Two cylinders press an 8 mm aluminium plate, 1,280 mm long, onto a row of four cartons. The cylinders stand 92 mm to either side of the middle, while the cartons push back with 375 N each at 140 and 420 mm from it. This part stiffens the plate along the row, so that the end cartons are clamped nearly as hard as the inner ones; a sag of 2 mm there is acceptable. It lies on the plate's top face in the strip from 27 to 122 mm behind the cylinders' line. With the plate fully raised, a beam hangs 49 mm above that face. It moves with a robot's gripper, where weight counts, and 400 are made yearly.

Over each cylinder the cartons bend the rib with 375 x 328 + 375 x 48 = 141 N m. A closed box gives the most stiffness for its weight in the 49 mm of height. Aluminium tube of 50 x 40 x 3 mm has about twelve times the plate's own stiffness. It lets the end cartons' places sag by about 1 mm and bears 27 MPa at its screw holes.

It is 1,200 mm long, so it spans all four cartons. Standing 40 mm high, it stays 9 mm below the beam.

Twelve M6 screws, 100 mm apart, draw its floor onto the plate. Their heads lie inside the tube, so each has a 12 mm hole above it in the roof for the 10 mm head and the key. This leaves the sides whole and needs no flange.

6063-T6 tube is sawn to length and drilled in a jig.

CAD program (CadQuery, mm):

```python
"""Press rib. x runs along the row of cartons, y to the rear and z up. The origin is the middle of the tube:
midway between the cylinders, 55 mm behind their line and 20 mm above the plate's top face."""

import cadquery as cq

CLEAR = {3: 3.4, 4: 4.5, 5: 5.5, 6: 6.6, 8: 9, 10: 11, 12: 13.5, 16: 17.5, 20: 22}

PRESS_RIB = (50, 40, 3)
PRESS_RIB_L = 1200
PRESS_RIB_BOLTS = [(x, 0) for x in range(-550, 551, 100)]

w, h, wall = PRESS_RIB
bore = cq.Workplane("XY").box(PRESS_RIB_L, w - 2 * wall, h - 2 * wall).edges("|X").fillet(1)
tube = cq.Workplane("XY").box(PRESS_RIB_L, w, h).edges("|X").fillet(wall + 1).cut(bore)

# key holes
tube = (
    tube.faces(">Z").workplane(origin=(0, 0, 0))
    .pushPoints(PRESS_RIB_BOLTS).circle(12 / 2).cutBlind(-(wall + 2))
)

# screws
tube = (
    tube.faces("<Z").workplane(origin=(0, 0, 0))
    .pushPoints(PRESS_RIB_BOLTS).circle(CLEAR[6] / 2).cutBlind(-(wall + 2))
)

result = tube
```
